- Contact on a robotic mower's back, against which a sprung contact of the charging station rubs at each docking.
- Carries 7 A at up to 28 V.
- It lies on the edge of a plastic block. Datum: the point of that edge midway between the block's two holes, where the flat top meets a flank that falls by 40°; the edge is rounded R2.
- The edge runs 36 mm from the datum toward the mower's front and 39.5 toward its rear; the flank is 15.5 deep. On the top, 33 mm inward, lies the block's middle line; a second contact of the other pole sits beyond it, and 30 mm must stay free between the two.
- The block has two 4.6 mm holes, 22 to each side of the datum and 8 inward. The charge lead is fixed under one of them.
- Always outdoors: rain, fertiliser, wet clippings.
- Two to a mower, 16,000 a year.

The surface has to stay clean metal in the wet, with a contact scraping over it. Plating would wear through, so I use bare stainless steel 304, 1 mm thick.

Its poor conductivity does no harm. From the far end to the lead's hole the current runs 57 mm through 31 mm² of section, about 1.3 mΩ: 7 A lose 9 mV and 0.07 W.

The plate is 70 mm long. It covers 15.5 mm of the top and 15 mm of the flank, so a contact can arrive from above or from the side. That leaves 35 mm to the other pole. The 40° bend makes the strip stiff and keeps it from turning on its studs. Its inside radius is 1.5 mm.

Two 4 mm holes take self-clinching M4 studs, pressed in from the face, so no screw head stands in the contact's way. They must be of precipitation-hardened stainless steel, the kind made for stainless sheet, and the sheet must be annealed: ordinary studs are too soft to clinch in it. Such a stud wants about 7.2 mm from its middle to the plate's edge, or the edge bulges and the stud holds badly. That sets the top's width: 15.5 mm puts the holes' middles 7.5 mm from the inner edge, where 14 would leave only 6. Blank and holes come from one stroke of a compound die; the bend follows, and tumbling takes off the burrs.

CAD program (build123d, mm):

```python
"""Charging plate."""

import math
from functools import cache
from build123d import *

CHARGE_HALF, CHARGE_BEVEL, CHARGE_PLATE = 33, 40, (70, 15.5, 15, 1)  # the plate: length, top, side, thickness; the top reaches 7.5 past the studs' middles
CHARGE_STUDS = 22
CHARGE_Y = 25


def polar(r, angle):
    return r * math.cos(math.radians(angle)), r * math.sin(math.radians(angle))


def slope(angle):
    return math.tan(math.radians(angle))


def outline(corners, grow=0, z=0):
    """A closed line through corners (x, y, radius), moved outward by grow."""
    spots = [Vector(c[0], c[1], z) for c in corners]
    count = len(spots)
    sense = math.copysign(1, sum(spots[k - 1].cross(spots[k]).Z for k in range(count)))
    bends = []
    for k, spot in enumerate(spots):
        before, after = spot - spots[k - 1], spots[(k + 1) % count] - spot
        a, b = before.normalized(), after.normalized()
        turn = math.atan2(a.cross(b).Z, a.dot(b))
        half = abs(math.tan(turn / 2))
        radius = min(corners[k][2], 0.48 * min(before.length, after.length) / half) if len(corners[k]) > 2 and half > 1e-6 else 0
        radius = radius and max(radius + grow * sense * math.copysign(1, turn), 0.3)
        tip = spot + (a + b).cross(Vector(0, 0, sense)) * (grow / (1 + a.dot(b)))
        middle = tip + (b - a).normalized() * radius * (1 / math.cos(turn / 2) - 1) if radius else None
        bends.append((tip - a * radius * half, middle, tip + b * radius * half))
    edges = []
    for k, (start, middle, end) in enumerate(bends):
        edges.append(Edge.make_line(bends[k - 1][2], start))
        if middle is not None:
            edges.append(Edge.make_three_point_arc(start, middle, end))
    return Wire(edges)


def stack(corners, levels):
    """An outline carried through levels (z, grow)."""
    return Solid.make_loft([outline(corners, grow, z) for z, grow in levels], ruled=True)


def prism(corners, z0, z1, grow=0, draft=0):
    """An outline from z0 to z1; with draft it narrows toward z1."""
    if draft:
        return stack(corners, [(z0, grow), (z1, grow - abs(z1 - z0) * slope(draft))])
    return Solid.extrude(Face(outline(corners, grow, z0)), (0, 0, z1 - z0))


def along(corners, x0, x1, grow=0, draft=0):
    """An end view (y, z, radius) from x0 to x1."""
    return Plane.YZ * prism(corners, x0, x1, grow, draft)


def peg(x, y, d, z0, z1, draft=0):
    """A round of diameter d at z0; with draft it narrows toward z1."""
    plane = Plane((x, y, z0), x_dir=(1, 0, 0), z_dir=(0, 0, z1 - z0))
    if draft:
        return Solid.make_cone(d / 2, d / 2 - abs(z1 - z0) * slope(draft), abs(z1 - z0), plane)
    return Solid.make_cylinder(d / 2, abs(z1 - z0), plane)


CHARGE_BEND = 1.5


@cache
def make_charging_plate():
    """Lies on the block's edge: the bend's corner is the x axis."""
    long, top, side, thick = CHARGE_PLATE
    tip, out = polar(side, -CHARGE_BEVEL), polar(thick, 90 - CHARGE_BEVEL)
    section = [(-top, 0), (0, 0, CHARGE_BEND), tip, (tip[0] + out[0], tip[1] + out[1]), (thick * slope(CHARGE_BEVEL / 2), thick, CHARGE_BEND + thick), (-top, thick)]
    with BuildPart() as plate:
        add(along(section, -long / 2, long / 2))
        add([peg(x, CHARGE_Y - CHARGE_HALF, 4, 0, thick) for x in (-CHARGE_STUDS, CHARGE_STUDS)], mode=Mode.SUBTRACT)
    return plate.part


result = make_charging_plate()
```
